A carriage slide runs on two 12 mm hardened shafts. This part closes one end of the slide, keeps the ball bushings in and keeps dirt off them. Sizes are from the rail's middle (x) and underside (z).

- Slide end: top plate x ±78, z 117 to 150; two legs, x 30 to 78 either side, z 47 to 117, each with an M4 thread at x 43, z 100.
- Shafts at x ±39, z 67.5. Each is held from the rail's side by a web up to 8 mm high where it passes the leg.
- On one rail the slide may shift 0.5 mm sideways against the shafts.
- The rail, with the shafts' supports and their screws, fills x ±28.7 up to z 90.
- A tension shim, 45 wide and 4 thick, lies against the top plate at z 117 to 130. It must lift out upward by its own height with this part in place.
- Bushings (22 mm outside) push with a few newtons.
- 320 a year.

It has to sit close round a hardened shaft without scoring it, so I choose acetal. The shape is flat, and 320 a year are quickly cut by laser from 4 mm sheet, with no mould to pay for.

The outline covers the slide's end, 156 × 103 mm. Each shaft hole is 12.6 mm high, 0.3 mm clear above and below, and 1 mm longer sideways for the slide's shift. It still covers most of the 22 mm bushing's end. A 10 mm slot lets the shaft's web through.

Alone, the wiper doesn't keep all dirt off the bushings. It never touches the shafts, and grit finer than 0.3 mm above and below, 0.8 mm at the outer side and more beside the web gets past it. So I ask the slide's designer for bushings with lip seals of their own at both ends, a catalogue type in the same 12 × 22 × 32 mm size. The seals keep out the fine grit, and the wiper holds back the coarse dirt.

The middle is open, 60 mm wide, for the rail. Above that a 46 mm notch runs up to z 143.5, so the 13 mm high shim can rise clear of its place. A 6.5 mm bridge remains on top and keeps the wiper in one piece. Two M4 screws are countersunk about 2.5 mm deep, which leaves 1.5 mm of sheet under the cone.

The model, in CadQuery:

```python
"""Wiper."""

import cadquery as cq

CELL = 45  # grid of the slotted profiles
AXIS_Z = 1.5 * CELL
GUIDE_X = 39
GUIDE_D = 12
SLIDE_W = 156
SLIDE_T = 33
WIPER_T = 4
LEG_IN = 30
LEG_Z = 47
LEG_H = 70
SLIDE_Z = LEG_Z + LEG_H
WIPER_SCREW = (43, 100)
LEG_FLOAT = 0.5
CLAMP_W = 45
LUG_TOP = 130
GAP = 0.5
CLEAR = {2: 2.4, 3: 3.4, 4: 4.5, 5: 5.5, 6: 6.6, 8: 9}
SUNK_HEAD, SUNK_BELOW = 2.24, 0.3  # ISO 10642 head a diameter; head under the face
BOTH = (-1, 1)


def across_y(y):
    """The plane square to Y at y, in x and z; it extrudes toward -y."""
    return cq.Workplane("XZ", origin=(0, y, 0))


def make_wiper():
    """Closes a slide's end, keeps its bushings in and holds coarse dirt back, clear of the shafts; the belt clamp's shim lies in its notch, and lifts out there."""
    high = LEG_H + SLIDE_T
    plate = across_y(WIPER_T).center(0, LEG_Z + high / 2).rect(SLIDE_W, high).extrude(WIPER_T).edges("|Y").fillet(1)
    legs = across_y(WIPER_T).center(0, LEG_Z).rect(2 * LEG_IN, 2 * (LEG_H - 5)).extrude(WIPER_T).edges("|Y").fillet(3)
    slit = across_y(WIPER_T).center(0, AXIS_Z).rect(2 * GUIDE_X, 10).extrude(WIPER_T)
    guides = (
        across_y(WIPER_T)
        .pushPoints([(s * GUIDE_X, AXIS_Z) for s in BOTH])
        .slot2D(2 * LEG_FLOAT + GUIDE_D + 0.6, GUIDE_D + 0.6)
        .extrude(WIPER_T)
    )
    notch_top = 2 * LUG_TOP - SLIDE_Z + GAP
    notch_h = LUG_TOP - AXIS_Z
    notch = across_y(WIPER_T).center(0, notch_top - notch_h / 2).rect(CLAMP_W + 2 * GAP, notch_h).extrude(WIPER_T)
    wiper = plate.cut(legs).cut(slit).cut(guides).cut(notch)

    x, z = WIPER_SCREW
    return (
        wiper.copyWorkplane(cq.Workplane("ZX", origin=(0, WIPER_T, 0)))
        .pushPoints([(z, s * x) for s in BOTH])
        .cskHole(CLEAR[4], round(SUNK_HEAD * 4 + 2 * SUNK_BELOW, 2), 90)
    )


result = make_wiper()
```
